- Holds one suction cup below a gripper plate and leads the vacuum to it. Six per gripper, 6,000 a year.
- Plate: M12 x 1 threads in its face. A vacuum gallery crosses each thread, and its near wall lies 13.25 mm under the face. The gallery must stay open.
- Cup: 34 mm long, with a rubber neck of 10 mm bore and 11 mm length that snaps on and must come off by hand.
- Carton flaps stand 90 mm above the lids. Plate and its 6 mm screw heads must clear them, with the cup squeezed by up to 10 mm.
- A screw-in flow valve, M6 x 8, belongs in the vacuum's way, on the plate's side.
- Load: a 0.5 kg can, 110 mm high, swung sideways at 2 g.
- The gripper's weight comes off the robot's payload.

Flaps, screw heads and squeeze add up to 106 mm. With a 34 mm cup the stem needs at least 72 mm; it gets 86.

It is turned from 6061 aluminium bar, 16 mm thick, and weighs under 50 g. The sideways can pulls with 10 N about 175 mm below the plate. That bends the weakest section, the 10.6 mm thread undercut, at about 16 MPa.

The threaded end is 13 mm long, so it stops just short of the gallery. A 5 mm bore runs the whole length, and its upper end is tapped M6 for the flow valve, which is thus enclosed once the stem is screwed in.

At the lower end a 10.8 mm neck stretches the cup's 10 mm bore for a seal, and a 14 mm barb keeps the cup on. Two flats, 14 mm across, take a spanner.

The model, in build123d:

```python
"""Cup stem. The plate's face lies on z = 0, and +Z points down, toward the cup."""

import math
from collections import namedtuple
from build123d import *

STOCK = 3  # machining stock on castings
LEAD = 0.5  # lead-in chamfer of seats and shaft ends
PITCH = {2.5: 0.45, 3: 0.5, 4: 0.7, 5: 0.8, 6: 1, 8: 1.25, 10: 1.5, 12: 1, 16: 2}
WAYS = {"+X": (1, 0, 0), "-X": (-1, 0, 0), "+Y": (0, 1, 0), "-Y": (0, -1, 0), "+Z": (0, 0, 1), "-Z": (0, 0, -1)}


def plane(way, point=(0, 0, 0)):
    """The plane through a point that looks along a way."""
    return Plane(origin=point, x_dir=(0, 1, 0) if "X" in way else (1, 0, 0), z_dir=WAYS[way])


def at(way, point=(0, 0, 0), turn=0):
    return plane(way, point).location * Rot(0, 0, turn)


def polar(radius, angle):
    return radius * math.cos(math.radians(angle)), radius * math.sin(math.radians(angle))


def tip(gear):
    return gear.module * (gear.teeth / 2 + 1 + gear.shift)


def root(gear):
    return tip(gear) - 2.25 * gear.module


Cut = namedtuple("Cut", "kind way spots d depth above through size", defaults=(0, False, None))


def facing(way, centre, width, height, above=STOCK + 1, corner=10):
    return Cut("face", way, [centre], 2 * corner, 0, above, size=(width, height))


def tapped(way, where, size, depth, through=False):
    return Cut("tap", way, where, size, depth, 0, through)


def pilot_hole(cut):
    """Diameter and full depth of the hole that is drilled for a feature."""
    if cut.kind == "tap":
        return round((cut.d - PITCH[cut.d]) * 20) / 20, cut.depth + 3 * PITCH[cut.d] * (not cut.through)
    if cut.kind == "ream":
        return round(cut.d - 0.2, 1), cut.depth + 1.5 * (not cut.through)
    return cut.d, cut.depth


def turned(profile):
    """The solid of an outline of (radius, z) about Z."""
    with BuildPart() as part:
        with BuildSketch(Plane.XZ):
            Polygon(*[p for p, q in zip(profile, profile[1:] + profile[:1]) if p != q], align=None)
        revolve(axis=Axis.Z)
    return part.part


def room_of(cut):
    """What a feature takes away, about its own origin."""
    r = cut.d / 2
    if cut.size:
        with BuildPart() as part:
            with BuildSketch(Plane.XY.offset(-cut.depth)):
                if cut.kind == "slot":
                    SlotOverall(max(cut.size), cut.d, rotation=90 * (cut.size[1] > cut.size[0]))
                else:
                    RectangleRounded(*cut.size, r)
            extrude(amount=cut.depth + cut.above)
        return part.part
    wall = [(r, cut.above), (r, -cut.depth)]
    if cut.kind in ("seat", "ream"):
        wall = [(r + LEAD, cut.above), (r + LEAD, 0), (r, -LEAD), (r, -cut.depth)]
    floor = [(0, -cut.depth)]
    if cut.kind in ("drill", "tap", "ream") and not cut.through:
        d, depth = pilot_hole(cut)
        floor = [(d / 2, -cut.depth), (d / 2, -depth), (0, -depth - d / 2 * math.tan(math.radians(20)))]
    return turned([(0, cut.above), *wall, *floor])


def places(cut, lift=0):
    return [at(cut.way, spot) * Pos(0, 0, lift) for spot in cut.spots]


def machine(cuts):
    """Takes a table of features out of the part that is being built."""
    for cut in cuts.values():
        room = room_of(cut)
        add([place * room for place in places(cut)], mode=Mode.SUBTRACT)


def block(x, y, z):
    return Solid.make_box(x[1] - x[0], y[1] - y[0], z[1] - z[0], Plane(origin=(x[0], y[0], z[0])))


def stepped(start, outside, inside=(), lead=LEAD):
    """The outline of a turned piece: (diameter, end) steps along Z outside and inside, with a lead-in at both ends."""

    def side(steps, sign):
        ends = [start] + [z for _, z in steps]
        points = [(d / 2, z) for (d, _), a, b in zip(steps, ends, ends[1:]) for z in (a, b)]
        (r0, z0), (r1, z1) = points[0], points[-1]
        first = [(r0 - sign * lead, z0), (r0, z0 + lead)] if r0 else [(0, z0)]
        last = [(r1, z1 - lead), (r1 - sign * lead, z1)] if r1 else [(0, z1)]
        return first + points[1:-1] + last

    return side(outside, 1) + side(inside or [(0, outside[-1][1])], -1)[::-1]


def flank(gear, teeth=None):
    """(radius, half angle) up one involute flank of 20 degrees."""
    gear = gear._replace(teeth=teeth or gear.teeth)
    pressure = math.radians(20)
    pitch = gear.module * gear.teeth / 2
    base = pitch * math.cos(pressure)
    half = (gear.module * (math.pi / 2 + 2 * gear.shift * math.tan(pressure)) - gear.backlash / 2) / (2 * pitch) + math.tan(pressure) - pressure
    low = max(base, root(gear))
    radii = [low + (tip(gear) - low) * f for f in (0, 0.15, 0.4, 0.7, 1)]
    return [(r, math.degrees(half - math.tan(a := math.acos(base / r)) + a)) for r in radii]


def toothed(gear):
    """The face of a spur gear with a tooth on +X."""
    side, step, edges = flank(gear), 360 / gear.teeth, []
    foot, crest = side[0][1], side[-1][1]
    for k in range(gear.teeth):
        a = k * step
        for hand in (-1, 1):
            edges.append(Edge.make_three_point_arc(*[polar(r, a + hand * h) for r, h in side[::2]]))
            if side[0][0] > root(gear):
                edges.append(Edge.make_line(polar(root(gear), a + hand * foot), polar(side[0][0], a + hand * foot)))
        edges.append(Edge.make_three_point_arc(*[polar(tip(gear), a + h) for h in (-crest, 0, crest)]))
        edges.append(Edge.make_three_point_arc(*[polar(root(gear), a + h) for h in (foot, step / 2, step - foot)]))
    return Face(Wire(edges))


def gear_piece(profile, rims, cuts=None, keyway=None):
    """A turned blank with hobbed rims (gear, z), its features, and a DIN 6885 keyway (width, reach) on +X."""
    with BuildPart() as part:
        add(turned([(r + 1 if any(abs(r - tip(g)) < 1e-6 for g, _ in rims) else r, z) for r, z in profile]))
        for gear, z in rims:
            with BuildSketch(Plane.XY.offset(z)):
                Circle(tip(gear) + 2)
                add(toothed(gear), mode=Mode.SUBTRACT)
            extrude(amount=gear.width, mode=Mode.SUBTRACT)
        machine(cuts or {})
        if keyway:
            heights = [z for _, z in profile]
            add(block((0, keyway[1]), (-keyway[0] / 2, keyway[0] / 2), (min(heights), max(heights))), mode=Mode.SUBTRACT)
    return part.part


Turning = namedtuple("Turning", "profile rims cuts keyway", defaults=((), {}, None))
STEM_D = 16
STEM_L = 86
STEM_SCREW = 12
STEM_THREAD = 13
CHECK_VALVE_D, CHECK_VALVE_L = 6, 8  # in each stem; it shuts when its cup finds no can
CUP_BORE, CUP_NECK = 10, 11
BARB_Z = STEM_L + CUP_NECK  # the cup's neck snaps over the barb
STEM = Turning(stepped(-STEM_THREAD, [(STEM_SCREW, -2.5), (STEM_SCREW - 1.4, 0), (STEM_D, STEM_L), (CUP_BORE + 0.8, BARB_Z), (CUP_BORE + 4, BARB_Z + 2)], [(5, BARB_Z + 2)], lead=1),
               cuts={**{f"spanner flat {way}": facing(way, (WAYS[way][0] * 7, 0, 20), 30, 14, corner=5) for way in ("+X", "-X")},
                     "valve thread": tapped("-Z", [(0, 0, -STEM_THREAD)], CHECK_VALVE_D, CHECK_VALVE_L + 1.5)})

result = gear_piece(*STEM)
```
